Coordinates are millimetres rearward and upward from a lathe's spindle axis. This part closes the back of the belt cover, whose inside spans −143.5 to 186.5 and −279.5 to 70.5, so that no finger or cooling air gets past, and it lies on the headstock's end under M6 screws at (55, 59), (55, −110) and (−120, −55). Through it pass a bearing cover 96 across at (0, 0), a flange 58 across at (−78, −193), the motor, 110 across at (120, −187), its bracket from 48 to 54 and −235 to −139, M8 threads at (−53, 56), (8, −210) and (88, −81), and 16 mm grommets at (100, 25) and (100, 50), while a sensor at (66, ±11) and a switch at (132, 40) and (132, 60) hang on it by M4 screws; 1,500 a year.

Everything lies in one plane, so this is a flat plate with no bends, laser-cut from S235 and painted. I choose 4 mm because the sensor and the switch screw straight into it. Four M4 threads then have nearly six turns each, and nobody has to hold nuts behind the plate.

The outline is 329 × 349 mm, 0.5 mm inside the cover all round, so the cover slips over it and still closes the edge. The openings do the guarding. They leave 2 mm round the motor and its bracket, and 1 mm round the bearing cover and the flange. That allows for alignment but stops a finger. It doesn't yet stop the cooling air: the gap round the motor alone leaves 7 cm² open, through which warm exhaust gets back to the intake. A strip of silicone foam must close the gaps round the motor and its bracket once both are in place.

The M6 and M8 holes have normal clearance, 6.6 and 9 mm. Two 18 mm holes pass the grommets.

CAD program (OpenSCAD, mm):

```openscad
// End plate. x runs along the spindle and y rearward from its axis, as in the brief,
// but z runs upward from the bench, which lies 305 below that axis.

$fn = 180;

CLEARANCE_6 = 6.6;
CLEARANCE_8 = 9;
WAY_Z = 180;
CENTRE_HEIGHT = 125;
AXIS_Z = WAY_Z + CENTRE_HEIGHT;
HEAD_L = 137;
HEAD_TOP = 377;
FRONT_Y = -145;
REAR_Y = 188;
SCREW_Y = -78;
SCREW_Z = 112;
BED_SIDE = 48;
RING_D = 96;
PLATE_T = 4;
PLATE_X = -HEAD_L - PLATE_T;

// Places on the plate are [y, z]
PLATE_SCREWS = [[55, 364], [55, 195], [-120, 250]];
SENSOR_SCREWS = [for (z = [-11, 11]) [66, AXIS_Z + z]];
MOTOR_AT = [120, 118];
MOTOR_D = 110;
BRACKET_T = 6;
BRACKET_W = 96;
TENSIONER_AT = [88, 224];
COVER_BOTTOM = 24;
COVER_STUDS = [[-53, 361], [8, 95]];
FLANGE_D = 58;
INPUT_AT = [SCREW_Y, SCREW_Z];
SPINDLE_AT = [0, AXIS_Z];
SWITCH_Y = 152;
SWITCH_Z = 355;
COVER_SWITCH_SCREWS = [for (z = [-10, 10]) [SWITCH_Y - 20, SWITCH_Z + z]];
END_PLATE_TAPS = concat(SENSOR_SCREWS, COVER_SWITCH_SCREWS);
GROMMET_HOLE = 12;
GROMMETS = [[100, 330], [100, 355]];  // sensor, cover switch

module oblong(u0, u1, v0, v1, r) {
    offset(r = r)
        translate([u0 + r, v0 + r])
            square([u1 - u0 - 2 * r, v1 - v0 - 2 * r]);
}

module holes(places, d) {
    for (place = places)
        translate(place)
            circle(d = d);
}

// Extrudes a profile drawn in y, z
module along_x(x0, x1) {
    translate([x0, 0, 0])
        rotate([90, 0, 90])
            linear_extrude(height = x1 - x0)
                children();
}

along_x(PLATE_X, -HEAD_L)
    difference() {
        oblong(FRONT_Y + 2, REAR_Y - 2, COVER_BOTTOM + 2, HEAD_TOP - 2, 3);
        // The openings fit so closely round the motor and its bracket that no finger passes
        holes([MOTOR_AT], MOTOR_D + 4);
        oblong(BED_SIDE - 2, BED_SIDE + BRACKET_T + 2,
               MOTOR_AT[1] - BRACKET_W / 2 - 2, MOTOR_AT[1] + BRACKET_W / 2 + 2, 2);
        holes([SPINDLE_AT], RING_D + 2);
        holes([INPUT_AT], FLANGE_D + 2);
        holes(PLATE_SCREWS, CLEARANCE_6);
        holes(concat(COVER_STUDS, [TENSIONER_AT]), CLEARANCE_8);
        holes(END_PLATE_TAPS, 4);
        holes(GROMMETS, GROMMET_HOLE + 6);
    }
```
